- Seats a motor controller's case on top of a drone's arm and closes the case from below.
- Datum: the arm tube's axis, at the middle of the case; x outward, z up.
- Arm: aluminium tube, 45 mm outside, 1.2 mm wall.
- Case: an open-bottomed box 136 × 50.6 mm, about 0.4 kg. It has M4 threads in both long sides at x = −21 and 40, 7.5 mm above its rim.
- A foam gasket under the rim is 4 mm thick and is squeezed to 2.7 mm.
- Wires rise from the tube into the case at x = −34 and −6, through rubber grommets in 22 mm holes. No spray may enter between tube and case.
- A breather with a 6 mm stem sits underneath at x = −14.
- Rotor vibration; spray and dust.
- 16,000 a year.

The case needs a flat, straight seat on a round tube, and the section can be the same along its whole length. That makes it an extrusion in 6063, sawn to 140 mm to cover the 136 mm case, then drilled and anodised.

The lower part is a closed ring, 1.65 mm thick, with 0.15 mm of radial room on the tube for adhesive. Four rivets at x = −50 and 56, set 15° below the sides, hold it while the bond cures and back it up afterwards.

Above is a tray with a 1.8 mm floor at z = 26.5 for the gasket. Its sides are 51.2 mm apart, so the case drops in with 0.3 mm each side. The M4 screws pass through these sides and hold the gasket squeezed.

Between ring and floor stands a solid neck 25 mm wide. The 22 mm wire holes go down through it, so metal closes them all round and spray finds no gap between tube and tray.

The part in OpenSCAD (millimetres):

```openscad
// Controller saddle.

$fn = 192;

CLEAR = 4.5;  // M4, ISO 273 medium
RIVET_HOLE = 4.1;
SIDES = [-1, 1];

TUBE_D = 45;
TUBE_R = TUBE_D / 2;
ESC_W = 50.6;
CASE_PLAY = 0.3;
SADDLE_L = 140;
SADDLE_R = 24.3;
SADDLE_FLOOR = 26.5;
SADDLE_TOP = 43;
SADDLE_HALF = 27.4;
SADDLE_BEAD_D = 3;
SADDLE_BEAD_RISE = 22;
GASKET_T = 4;  // closed-cell foam
GASKET_SQUEEZE = 1.3;
ESC_Z = SADDLE_FLOOR + GASKET_T - GASKET_SQUEEZE;
ESC_SCREW_XS = [-21, 40];
ESC_SCREW_Z = 7.5;
SADDLE_RIVET_XS = [-50, 56];
SADDLE_RIVET_DROP = 15;
WIRE_HOLE_XS = [-34, -6];
WIRE_HOLE_D = 22;

// The whole of an outline whose right half is given.
function mirrored(half) = concat(half, [
    for (i = [len(half) - 1 : -1 : 0])
        let (p = half[i])
        len(p) == 3 ? [-p[0], p[1], p[2]] : [-p[0], p[1]]
]);

function unit(v) = v / norm(v);

// The arc that rounds corner p between its neighbours a and b.
function rounded(a, p, b, r, steps = 16) =
    let (
        u = unit(a - p),
        v = unit(b - p),
        half = acos(u * v) / 2,
        inward = unit(u + v),
        centre = p + inward * r / sin(half),
        middle = atan2(-inward[1], -inward[0]),
        swing = sign(cross(u, v)) * (90 - half)
    )
    [for (i = [0 : steps])
        let (t = middle + swing * (1 - 2 * i / steps))
        centre + r * [cos(t), sin(t)]];

// A closed outline; a third number rounds that corner.
module outline(points) {
    n = len(points);
    xy = [for (p = points) [p[0], p[1]]];
    polygon([
        for (i = [0 : n - 1])
            each len(points[i]) == 3
                ? rounded(xy[(i + n - 1) % n], xy[i], xy[(i + 1) % n], points[i][2])
                : [xy[i]]
    ]);
}

// A drilled hole along +z, ending in the drill's point.
module drill(d, depth) {
    rotate_extrude()
        polygon([[0, -1], [d / 2, -1], [d / 2, depth], [0, depth + 0.6 * d / 2]]);
}

module saddle_section() {
    inside = ESC_W / 2 + CASE_PLAY;
    bead = (SADDLE_R - 0.5) * [cos(SADDLE_BEAD_RISE), sin(SADDLE_BEAD_RISE)];
    difference() {
        union() {
            circle(SADDLE_R);
            for (s = SIDES)
                translate([s * bead[0], bead[1]])
                    circle(d = SADDLE_BEAD_D);
            outline(mirrored([
                [12.5, 18],
                [12.5, SADDLE_FLOOR - 1.8, 1.5],
                [SADDLE_HALF, SADDLE_FLOOR - 1.8, 1.5],
                [SADDLE_HALF, SADDLE_TOP, 0.5],
                [inside + 0.6, SADDLE_TOP, 0.5],
                [inside, SADDLE_TOP - 2],
                [inside, SADDLE_FLOOR]
            ]));
        }
        circle(TUBE_R + 0.15);
    }
}

module saddle_screws() {
    for (s = SIDES, x = ESC_SCREW_XS)
        translate([x, s * SADDLE_HALF, ESC_Z + ESC_SCREW_Z])
            rotate([s * 90, 0, 0])
                drill(CLEAR, 5);
}

module saddle_rivets() {
    for (s = SIDES, x = SADDLE_RIVET_XS)
        translate([x, 0, 0])
            rotate([s * (90 - SADDLE_RIVET_DROP), 0, 0])
                translate([0, 0, -SADDLE_R])
                    drill(RIVET_HOLE, 7);
}

module wire_holes() {
    for (x = WIRE_HOLE_XS)
        translate([x, 0, SADDLE_FLOOR])
            rotate([180, 0, 0])
                drill(WIRE_HOLE_D, 13);
}

module breather_hole() {
    translate([-14, 0, -SADDLE_R])
        drill(6, 6);
}

module saddle() {
    difference() {
        rotate([90, 0, 90])
            linear_extrude(SADDLE_L, center = true)
                saddle_section();
        saddle_screws();
        saddle_rivets();
        wire_holes();
        breather_hole();
    }
}

saddle();
```
